Two small gear arbors in a dial indicator run between a main plate and this part, which carries their rear bearings. Coordinates are in millimetres from the pointer's axis, in the plane of the part's inner face.

- Bearings: ruby jewels, 2.5 mm across and 1 mm thick, at (0, 0) and (−11.55, 0), flush with the inner face.
- Supports: two pillars at (−13, −13.5) and (−1.5, −8.6), each with a spigot 2.97 mm across and 0.8 mm long, and an M2 screw with a 4 mm head.
- Beside it another pillar, 4.5 mm across, stands at (1.5, −13) and runs past both faces.
- The nearest gear teeth turn 0.2 mm in front of the inner face.
- Behind it a sliding rod of 4.46 mm diameter runs along y = 0; its surface is 1.57 mm from the inner face.
- Fitting the pointer pushes backward on the jewel at (0, 0) with up to about 70 N.
- The arbors must stand square to the plate.
- 10,000 a year.

The rod behind leaves 1.57 mm. A flat plate of 1.2 mm holds the full depth of the jewels and still clears the rod by 0.37 mm.

Hard-rolled brass C260 is blanked and pierced, which suits a flat part at this volume. All four seats are then reamed in one jig, since their positions decide whether the arbors stand square. The jewel seats are reamed to 2.48 mm for a 0.02 mm press. The pillar holes are 3 mm, a close slip over the spigots. Each spigot is shorter than the plate is thick, so the screw clamps the plate and not the spigot.

The outline joins the four points and runs 3 mm outside them. That leaves 1.5 mm of metal round each pillar hole and carries the whole screw head. But a full round corner at (−1.5, −8.6) would clear the pillar beside it by only 0.07 mm, which a blanked edge can use up against holes reamed later; the bridge would then bind on that pillar and not seat. So this corner has a flat facing that pillar, 2.7 mm from the hole's centre: that gives 0.37 mm of clearance, leaves 1.2 mm of metal and still carries the head.

Pressing on the pointer bends the plate over the nearer screw head: 70 N × 6.7 mm on only 6 mm of width gives about 330 MPa, below the yield of hard brass. To be confirmed on first parts.

The part in CadQuery (millimetres):

```python
"""Wheel bridge. z = 0 is its back face; the inner face is at z = 1.2."""

import cadquery as cq

FINE_GRIP = 0.02
MODULE = 0.3
CENTRE_PINION = (7, 0.6, 0.8)
TAKE_UP_WHEEL = (70, -0.6, 1)  # three turns in 30 mm
TAKE_UP_R = MODULE * (TAKE_UP_WHEEL[0] + CENTRE_PINION[0]) / 2
CENTRE, TAKE_UP = (0, 0), (-TAKE_UP_R, 0)
BRIDGE_T = 1.2
BRIDGE_R = 3
SHORT_PILLARS = [(-13, -13.5), (-1.5, -8.6)]
NEXT_PILLAR = (1.5, -13)  # runs past the bridge, beside its last corner
FLAT_R = 2.7  # from that corner's hole to the flat that clears the pillar
SPIGOT_D = 3
JEWEL_D = 2.5
JEWEL_SEAT = JEWEL_D - FINE_GRIP
pivots = [CENTRE, TAKE_UP]
pillars = SHORT_PILLARS

plate = (
    cq.Workplane("XY")
    .polyline([*pivots, *pillars])
    .close()
    .offset2D(BRIDGE_R)
    .extrude(BRIDGE_T)
    .faces(">Z")
    .workplane(origin=(0, 0, 0))
    .pushPoints(pivots)
    .hole(JEWEL_SEAT)
    .faces(">Z")
    .workplane(origin=(0, 0, 0))
    .pushPoints(pillars)
    .hole(SPIGOT_D)
)

# The flat stands square to the line from the corner's hole to the next pillar.
corner = SHORT_PILLARS[1]
facing = cq.Plane(
    origin=(corner[0], corner[1], 0),
    xDir=(NEXT_PILLAR[0] - corner[0], NEXT_PILLAR[1] - corner[1], 0),
    normal=(0, 0, 1),
)
beyond_flat = (
    cq.Workplane(facing)
    .center(FLAT_R, 0)
    .box(BRIDGE_R, 2 * BRIDGE_R, BRIDGE_T, centered=(False, True, False))
)

result = plate.cut(beyond_flat)
```
